- Job: lead pump exhaust from the inlet down into a filter cartridge, and the cleaned gas from round the cartridge to the outlet.
- Datum: cartridge axis at the joint plane; x toward the outlet, z up.
- Ports: DN 25 KF, ISO 2861, on one line along x, faces at most 160 mm apart.
- Body below: flat rim, opening 94 x 100 mm centred at y −4, O-ring 4.5 mm outside it; M6 threads at x ±40, y −55 and +47.
- Cartridge: M36 x 1.5 spigot, 12 mm long, with a 36 x 3 O-ring at its root and a flat plate that seats on the lid.
- Relief valve on the port line, between inlet and outlet: M22 x 1.5, 11 mm long under a 23.5 mm collar. It enters through the outlet; its stem reaches 29 mm inward from the collar.
- 0.7 bar, 80 °C, oil. The whole filter, 36 N, hangs from the inlet.
- Height up to 75 mm; 2,000 a year.

Two gas paths must cross in one casting without a loose duct. A central column, 52 mm across at the joint, brings the inlet down. A duct under the roof feeds it from the left, and the hollow round both is the outlet side. Everything opens downward with 1 to 2° of draft, so A356 goes in a gravity die with only a slide at each port.

The port axis is 29 mm above the joint. The inlet's core tapers from 22 to 20 mm where it meets the column.

The column's right wall takes the valve on a spot face at x 24. The stem then ends inside the 30 mm bore. The column's foot is threaded for the cartridge, with a recess 2.3 mm deep that squeezes the O-ring by 23 % before the plate seats.

The flanges are turned. Their necks are 30 mm, 2 mm over the standard's tube, to keep 3 mm of cast wall; the hanging load gives 1.5 MPa there.

CAD program (build123d, mm):

```python
"""Lid. Here z counts from the foot of the body, so the joint plane is at z = 164."""

from functools import cache
from math import copysign, radians, tan
from build123d import *

BODY_H = 164
FRONT = -63
BACK = 55
EDGE_R = 2
BLEND_R = 1
CORE_DRAFT = 1
SCREW_X = 40
SCREW_FRONT = -55
SCREW_BACK = 47
SCREWS = [(x, y) for y in (SCREW_FRONT, SCREW_BACK) for x in (-SCREW_X, SCREW_X)]
M6_CLEAR = 6.6
HEAD_BORE = 11
HEAD_Z = 180.5
GROOVE_DEPTH = 2.3
TRACK_W, TRACK_L, TRACK_R, TRACK_Y = 103, 109, 44, (FRONT + BACK) / 2  # middle line of the rim's groove, inside the screws
MOUTH_INSET = 4.5
LID_Z, KNEE_Z, TOP_Z = BODY_H, 183.5, 214
LID_HALF_W, LID_FRONT, LID_BACK, LID_DRAFT, SLOPE_RUN, LID_R = 56, -64, 56, 2, 24.5, 2.5
BLOCK_W, BLOCK_Y, BLOCK_DRAFT = 45, -69, 1.5
SCOOP_R, SCOOP_OUT, SCOOP_Z = 9, 2, 184.5
ARROW_L, ARROW_W, ARROW_HEAD, ARROW_H = 18, 4, 9, 0.5  # points from inlet to outlet
LID_WALL, BLOCK_ROOM_Y = 7, -53
SEAT_D, INLET_BORE, DUCT_D, DUCT_BORE, DUCT_END = 52, 30, 33, 22, 8.5
SEAT_THREAD, SEAT_TAP, SEAT_DEPTH, PILOT_D, PILOT_DEPTH = 36, 15, 19.5, 36.3, 4  # M36 x 1.5 for the cartridge, behind a plain lead
SEAT_GROOVE_D = 43.6  # round the thread's mouth, for the cartridge's O-ring
PORT_Z, PORT_X = 193, 71
KF_D, KF_RIM, KF_TAPER, KF_RECESS, KF_RECESS_DEPTH, KF_NECK = 40, 3, 15, 26.2, 2.5, 30  # the neck is 2 over the standard's tube, within a clamp's bore
PORT_BORE, PORT_DEPTH, PAD_D, PAD_X, NECK_R, FLANGE_R = 24, 27, 45, 57, 3, 1
PAD_H, PAD_BLEND = 5, 35  # the pads run out into the sides
FINE_PITCH = 1.5
BREAK = 0.3  # on machined edges
VALVE_X = 24
VALVE_D = 22
UP = (Align.CENTER, Align.CENTER, Align.MIN)
DOWN = (Align.CENTER, Align.CENTER, Align.MAX)


def slant(angle):
    return tan(radians(angle))


def track(inset=0):
    """The line of the lid's O-ring, or a line inside it."""
    with BuildSketch() as plan:
        with Locations((0, TRACK_Y)):
            RectangleRounded(TRACK_W - 2 * inset, TRACK_L - 2 * inset, TRACK_R - inset)
    return plan.sketch


def port_plane(x):
    """On the port axis, with its normal out of the nearer flange."""
    return Plane((x, 0, PORT_Z), x_dir=(0, 1, 0), z_dir=(x, 0, 0))


def lid_outside(stock=0):
    """Sloping shoulders, front block, scoops for the screw heads and the flow arrow."""
    with BuildPart() as scoops:
        with BuildSketch(Plane.XY.offset(TOP_Z).rotated((0, 180, 0))):
            with Locations([(x, y + copysign(SCOOP_OUT + SCOOP_R, y)) for x, y in SCREWS]):
                SlotCenterToCenter(2 * SCOOP_R, 2 * SCOOP_R, rotation=90)
        extrude(amount=TOP_Z - SCOOP_Z, taper=LID_DRAFT)
        fillet(scoops.edges().group_by(Axis.Z)[0], EDGE_R)
    with BuildPart() as lid:
        with BuildSketch(Plane.XY.offset(LID_Z - stock)):
            with Locations((0, (LID_FRONT + LID_BACK) / 2)):
                Rectangle(2 * LID_HALF_W, LID_BACK - LID_FRONT)
        extrude(amount=TOP_Z - LID_Z + stock, taper=LID_DRAFT)
        chamfer(lid.edges().group_by(Axis.Z)[-1].filter_by(Axis.X), SLOPE_RUN, TOP_Z - KNEE_Z, reference=lid.faces().sort_by(Axis.Z)[-1])
        with BuildSketch(Plane.XY.offset(LID_Z - stock)):
            with Locations((0, BLOCK_Y / 2)):
                Rectangle(BLOCK_W, -BLOCK_Y)
        extrude(amount=TOP_Z - LID_Z + stock, taper=BLOCK_DRAFT)
        fillet(lid.edges().filter_by(lambda e: e.center().Z > LID_Z + 1), LID_R)
        add(scoops.part, mode=Mode.SUBTRACT)
        fillet(lid.edges(Select.NEW), BLEND_R)
        # Flow arrow
        with BuildSketch(Plane.XY.offset(TOP_Z)):
            with Locations((-ARROW_HEAD / 2, 0)):
                Rectangle(ARROW_L - ARROW_HEAD, ARROW_W)
            Polygon((0, -ARROW_HEAD / 2), (ARROW_HEAD, 0), (0, ARROW_HEAD / 2), align=None)
        extrude(amount=ARROW_H, taper=20)
    return lid.part


@cache
def lid_room(stock=0):
    """The hollow under the roof: the outlet side round the duct, and the inlet's way down through the seat."""
    floor, ceiling = Plane.XY.offset(LID_Z - stock), TOP_Z - LID_WALL
    height = ceiling - LID_Z + stock
    with BuildPart() as duct:
        with Locations(floor):
            Cone(SEAT_D / 2, SEAT_D / 2 + height * slant(LID_DRAFT), height, align=UP)
        with BuildSketch(Plane.YZ):
            with Locations((0, PORT_Z)):
                Circle(DUCT_D / 2)
                Trapezoid(DUCT_D * (1 + slant(LID_DRAFT)), DUCT_D / 2, 90 + LID_DRAFT, align=(Align.CENTER, Align.MIN))
        extrude(amount=-LID_HALF_W)
        with Locations((0, 0, ceiling)):
            Box(2 * LID_HALF_W, 2 * LID_BACK, LID_WALL, align=UP)
        roots = duct.edges().filter_by_position(Axis.Z, ceiling - 0.1, ceiling + 0.1)
        fillet(roots.filter_by_position(Axis.X, -TRACK_W / 2, TRACK_W / 2).filter_by_position(Axis.Y, -SEAT_D, SEAT_D), EDGE_R)
    with BuildPart() as block:
        with BuildSketch(floor):
            with Locations((0, BLOCK_ROOM_Y / 2)):
                RectangleRounded(BLOCK_W - 2 * LID_WALL, -BLOCK_ROOM_Y, 5)
        extrude(amount=height, taper=LID_DRAFT)
        fillet(block.edges().group_by(Axis.Z)[-1], EDGE_R)
    with BuildPart() as inlet:
        with BuildSketch(floor):
            Circle(INLET_BORE / 2)
        extrude(amount=height, taper=CORE_DRAFT)
        fillet(inlet.edges().group_by(Axis.Z)[-1], EDGE_R)
    with BuildPart() as room:
        with BuildSketch(floor):
            add(track(MOUTH_INSET))
        extrude(amount=height, taper=LID_DRAFT)
        fillet(room.edges().group_by(Axis.Z)[-1], EDGE_R)
        with BuildSketch(Plane.YZ):
            Polygon((SCREW_FRONT, LID_Z - stock), (SCREW_BACK, LID_Z - stock), (SCREW_BACK, KNEE_Z), (SCREW_BACK - SLOPE_RUN, TOP_Z),
                    (SCREW_FRONT + SLOPE_RUN, TOP_Z), (SCREW_FRONT, KNEE_Z), align=None)
        extrude(amount=LID_HALF_W, both=True, mode=Mode.INTERSECT)
        add(block.part)
        add(duct.part, mode=Mode.SUBTRACT)
        add(inlet.part)
    return room.part


def port_pin(side):
    """The cored bore of a port; the inlet's (side -1) runs on to the middle."""
    with BuildPart() as pin:
        with BuildSketch(port_plane(side * PORT_X).rotated((0, 0, 180))):
            Circle(DUCT_BORE / 2)
        extrude(amount=PORT_X - DUCT_END if side < 0 else PORT_DEPTH, taper=CORE_DRAFT)
    return pin.part


def lid_casting(stock=0):
    """The lid without its flanges, with stock on the joint."""
    with BuildPart() as pads:
        with Locations(port_plane(PAD_X)):
            Cone(PAD_D / 2 + PAD_H * slant(PAD_BLEND), PAD_D / 2, PAD_H, align=DOWN)
        split(bisect_by=Plane.XY.offset(TOP_Z), keep=Keep.BOTTOM)
        mirror(about=Plane.YZ)
    with BuildPart() as lid:
        add([lid_outside(stock), pads.part])
        add([lid_room(stock), port_pin(-1), port_pin(1)], mode=Mode.SUBTRACT)
    return lid.part


back = PORT_X - KF_RIM
root = back - (KF_D - KF_NECK) / 2 * slant(KF_TAPER)
with BuildPart() as lid:
    add(lid_casting())
    with BuildSketch(Plane.XY.offset(PORT_Z)) as flange:
        Polygon((PAD_X - 1, PORT_BORE / 2), (PORT_X, PORT_BORE / 2), (PORT_X, KF_D / 2), (back, KF_D / 2), (root, KF_NECK / 2),
                (PAD_X, KF_NECK / 2), (PAD_X, KF_D / 2), (PAD_X - 1, KF_D / 2), align=None)
        for x, radius in ((root, FLANGE_R), (PAD_X, NECK_R)):
            fillet(flange.vertices().sort_by_distance((x, KF_NECK / 2))[0], radius)
        chamfer(flange.vertices().sort_by_distance((PORT_X, KF_D / 2))[0], BREAK)
        mirror(about=Plane.YZ)
    revolve(axis=Axis((0, 0, PORT_Z), (1, 0, 0)))
    with Locations(port_plane(-PORT_X), port_plane(PORT_X)):
        Cylinder(KF_RECESS / 2, KF_RECESS_DEPTH, align=DOWN, mode=Mode.SUBTRACT)
        Cylinder(PORT_BORE / 2, PORT_DEPTH, align=DOWN, mode=Mode.SUBTRACT)
    with Locations([(x, y, HEAD_Z) for x, y in SCREWS]):
        Hole(M6_CLEAR / 2)
        Cylinder(HEAD_BORE / 2, TOP_Z - HEAD_Z, align=UP, mode=Mode.SUBTRACT)
    # Seat of the cartridge
    with Locations((0, 0, LID_Z)):
        for d, depth in ((SEAT_GROOVE_D, GROOVE_DEPTH), (PILOT_D, PILOT_DEPTH), (SEAT_THREAD, SEAT_TAP), (SEAT_THREAD - FINE_PITCH, SEAT_DEPTH)):
            Cylinder(d / 2, depth, align=UP, mode=Mode.SUBTRACT)
    # Spot face and thread for the relief valve
    with Locations(port_plane(VALVE_X)):
        Cylinder(PORT_BORE / 2, PORT_X - VALVE_X, align=UP, mode=Mode.SUBTRACT)
        Cylinder(VALVE_D / 2, VALVE_X, align=DOWN, mode=Mode.SUBTRACT)

result = lid.part
```
